Liquid spilled on a hospital robot must not run in where its front shell overlaps its rear cover. This part closes that joint. Datum: the centre of the round rear end of the opening in the rear cover's top.

- The opening has a radius of 225 mm, with power electronics below it. Forward of the datum it runs on straight.
- The rear cover's top is flat out to 244 mm on each side of the middle plane, and rounds off beyond.
- Behind the opening the shell's wall stands on a radius of 256 to 259 mm. Its lower edge is 7 mm above the flat top. Toward the sides, from 110 mm behind the datum forward, that edge slopes down. From 56 mm behind the datum it is below the flat top. There it clears the rear cover's rounded edge by less than 2 mm; from the datum forward it hangs 4 mm outside the rear cover's side.
- Both covers are formed plastic, true to some tenths of a millimetre.
- The rear cover slides out backward under the shell for service.
- Disinfectant, and stray UV-C from the lamps above.
- 300 a year.

A soft strip has to fill 7 mm between two inexact covers. Closed-cell silicone sponge takes up no liquid and stands UV-C better than ordinary foams. At 10 mm thick it is squeezed by 30%, which absorbs the covers' scatter and still lets the rear cover slide.

In plan it is half a ring, cut flat on a steel-rule die, so it lies round the curve without being bent. The inner radius is 226 mm, 1 mm back from the opening's edge. The outer radius is 258.7 mm, flush with the shell's outer face, so the shell's edge bears on the sponge and no ledge collects dirt.

The sides are cut off at 238 mm from the middle plane, because the cover's top begins to round off at 244 mm and the sponge needs a flat seat. There the strip narrows to 12 mm and runs forward beside the opening as far as the datum. From about 95 mm behind the datum forward, the shell's wall stands outside the strip and nothing squeezes it. Here it is only a dam, 10 mm high: liquid that runs in under the shell's edge meets it and drains off over the cover's rounded side. That stops a spill, but not a jet aimed up under the edge.

The model, in CadQuery:

```python
"""Top seal. Stands round the housing's opening and closes the gap under the shell"""

import math
import cadquery as cq

def tan(angle):
    return math.tan(math.radians(angle))


COVER_Z = 212
SIDE_DRAFT = 6
SHELL_HALF = 295
SWEEP = [(-58, COVER_Z), (-166, 494), (118, 557)]  # the shell's diagonal side edge
HOUSING_OPENING = 225  # radius of the opening under the shell
TOP_SEAL_T = 10
TOP_SEAL_HALF = 238

seal = (
    cq.Workplane("XY")
    .circle(SHELL_HALF - (SWEEP[2][1] - COVER_Z) * tan(SIDE_DRAFT))
    .circle(HOUSING_OPENING + 1)
    .extrude(TOP_SEAL_T)
    .intersect(
        cq.Workplane("XY").box(
            SHELL_HALF, 2 * TOP_SEAL_HALF, TOP_SEAL_T, centered=(False, True, False)
        )
    )
)

result = seal
```
